On each side of a walking toy, a 3.6 mm ribbed rod is the crank pin on which the front limb turns. The limb must stay at its distance from the crank. From the crank's outer face, our datum, the limb's hub face lies 13.37 mm outward along the rod. Two identical rings in line fill this gap and leave about 0.2 mm of play in all.

The hub is 5.6 mm across, and so is the crank where the rod passes through it. The end of the drive shaft, 6 mm thick, runs parallel to the rod 10 mm away. Crank and limb turn against each other at 84 rpm, dry. The rod carries the weight; the rings see only light sideways knocks. A child threads them on by hand, either way round. Quantity: 200,000 a year.

Half of 13.37 less the play gives a length of 6.58 mm. The outside is 6.0 mm, just over the 5.6 mm faces it bears on and well clear of the drive shaft. A 3.8 mm bore turns freely on the 3.6 mm rod and leaves a wall of 1.1 mm.

Acetal suits faces that rub dry at low speed, and injection moulding suits the number. Bore and outside are both drafted by 0.6° from the middle toward the ends, because the mould parts round the waist and two core pins meet there. The ring is therefore the same from either end, and a child can't fit it the wrong way. The edges are rounded by 0.3 mm, which helps it on to the rod.

CAD program (CadQuery, mm):

```python
"""Blue spacer. Its axis is z and its waist lies at z = 0; the names in _X are distances from the toy's middle, not from the crank's outer face."""

import cadquery as cq
from math import radians, sqrt, tan

RIB_DRAFT = 0.6  # of the bore and the outside, in degrees
PLAY = 0.2  # between things that turn side by side

SMALL_THICK = 3.7  # connector thickness
SMALL_BORE = 3.8  # hub bore
LARGE_THICK = 6.0
SPAN_AMBER = 37.5  # hub to hub along an amber rod, the diagonal of a square of black ones
SPAN_BLACK = SPAN_AMBER / sqrt(2)
TEAL_LONG, BLUE_D = 3.0, 6.0
FRAME_X = SPAN_AMBER / 2
LEG_X = FRAME_X + SPAN_BLACK
LIMB_X = LEG_X + SMALL_THICK + PLAY
CRANK_X = FRAME_X + LARGE_THICK / 2 + 2 * TEAL_LONG + PLAY  # inner face
BLUE_LONG = (LIMB_X - SMALL_THICK / 2 - PLAY - CRANK_X - LARGE_THICK) / 2


def slope(angle):
    return tan(radians(angle))


outer = BLUE_D
bore = SMALL_BORE
long = BLUE_LONG

lean = long / 2 * slope(RIB_DRAFT)
half = (
    cq.Sketch()
    .polygon([
        (bore / 2 + lean, -long / 2),
        (outer / 2 - lean, -long / 2),
        (outer / 2, 0),
        (outer / 2 - lean, long / 2),
        (bore / 2 + lean, long / 2),
        (bore / 2, 0),
        (bore / 2 + lean, -long / 2),
    ])
    .vertices("<Y or >Y")
    .fillet(0.3)
)
ring = cq.Workplane("XZ").placeSketch(half).revolve(360, (0, 0, 0), (0, 1, 0))

result = ring
```
